- One sheet of a stator tooth. Twelve stacked teeth, 30° each, form the ring of an eight-pole motor that turns at 4750 rpm.
- Radii are from the motor's axis. The rotor is 36.9 mm across and needs a running gap of 0.5.
- Outside: an aluminium bore of 78.00 mm, put on hot with retaining adhesive, has to grip the ring. Potting resin, poured later, keys the stator to a rib in that bore. Thermal switches stop the motor at 140 °C.
- Coil: its wires run 3.25 mm either side of the tooth's middle, from radius 20 to 34.6, over film 0.25 thick. It is wound before the teeth are joined.
- End insulators have two pegs on the tooth's middle line: 1.94 mm at radius 36.5 and 1.44 mm at radius 20.5. Their distance scatters a little.
- The ring must hold together before the housing is on.
- Quantity: 8.58 million a year.

Eight poles at 4750 rpm mean 317 Hz, so eddy currents call for thin sheet: M270-35A, 0.35 mm, with an insulating coat. At millions a year it comes from a progressive die.

The film and the coil leave a tooth 6 mm wide. Its shoe spreads to 8.4 mm and leaves slots about 1.5 mm open, which is no obstacle because the coil is already on. The yoke is 4.2 mm deep at the tooth and 3.0 at the joints, where it carries a little over half the tooth's flux.

One edge has a round rib, the other its groove with 0.03 mm of play. The groove is undercut, so no tooth can be pulled out in the plane of the sheet. Endways it can still slide out, the way it went in, so the joints get adhesive and the ring stays on its mandrel until the housing is on.

The outside is 78.08 mm, for a shrink fit 0.08 mm tight. On this diameter aluminium outgrows steel by about 0.0009 mm per kelvin, so the grip is gone once both are some 90 K warmer, at about 110 °C. From there the retaining adhesive and the resin round the housing's rib carry the torque; neither may be left out.

The yoke's peg hole is round and places the insulator. The other is a slot 0.4 mm longer than wide, so it only clocks it. That slot leaves 4.5 mm of iron in the tooth for a short way, which I accept.

The model, in build123d:

```python
"""Lamination."""

from functools import cache
from math import radians, tan
from build123d import *

TEETH = 12
SHEET = 0.35
STATOR_D, STATOR_BORE, YOKE, TOOTH_W = 78.08, 37.9, 34.85, 6
SHOE_W, SHOE_SLOPE, SHOE_ROOT = 8.4, 25, 20
JOINT_R, JOINT_RIB, JOINT_OUT, JOINT_PLAY = 37.55, 0.7, 0.45, 0.03  # the rib's centre stands off the joint, so that its groove is undercut
PEGS = ((36.5, 2), (20.5, 1.5))
PEG_SLOT = 0.4  # the tooth head's hole is this much longer than wide: the yoke's peg places the insulator, the other only clocks it


def lean(height, angle):
    return height * tan(radians(angle))


def outline(corners, plane=Plane.XY):
    """A closed sketch through corners (u, v) or (u, v, radius)."""
    with BuildSketch() as sketch:
        with BuildLine():
            Polyline(*[c[:2] for c in corners], close=True)
        make_face()
        for u, v, radius in (c for c in corners if len(c) == 3):
            fillet(sketch.vertices().sort_by_distance((u, v, 0))[0], radius)
    face = sketch.face()
    return plane * (face if face.normal_at().Z > 0 else -face)


HALF_PITCH = 180 / TEETH


@cache
def tooth_profile():
    """One T-shaped segment, with a keyhole rib on one edge of the yoke and its groove in the other."""
    half, shoe, edge = TOOTH_W / 2, SHOE_W / 2, lean(1, HALF_PITCH)
    side = [(shoe, STATOR_BORE / 2 - 2), (shoe, SHOE_ROOT - lean(shoe - half, SHOE_SLOPE)), (half, SHOE_ROOT, 0.3), (half, YOKE, 0.3), (YOKE * edge, YOKE), (STATOR_D * edge, STATOR_D)]
    with BuildSketch() as sketch:
        add(outline(side + [(-c[0], *c[1:]) for c in side[::-1]]))
        Circle(STATOR_D / 2, mode=Mode.INTERSECT)
        Circle(STATOR_BORE / 2, mode=Mode.SUBTRACT)
        with Locations(Rot(Z=HALF_PITCH) * Pos(-JOINT_OUT, JOINT_R)):
            Circle(JOINT_RIB - JOINT_PLAY)
        with Locations(Rot(Z=-HALF_PITCH) * Pos(-JOINT_OUT, JOINT_R)):
            Circle(JOINT_RIB, mode=Mode.SUBTRACT)
        (hole_at, hole_d), (slot_at, slot_w) = PEGS
        with Locations((0, hole_at)):
            Circle(hole_d / 2, mode=Mode.SUBTRACT)
        with Locations((0, slot_at)):
            SlotCenterToCenter(PEG_SLOT, slot_w, rotation=90, mode=Mode.SUBTRACT)
    return sketch.sketch


with BuildPart() as lamination:
    extrude(tooth_profile(), SHEET)

result = lamination.part
```
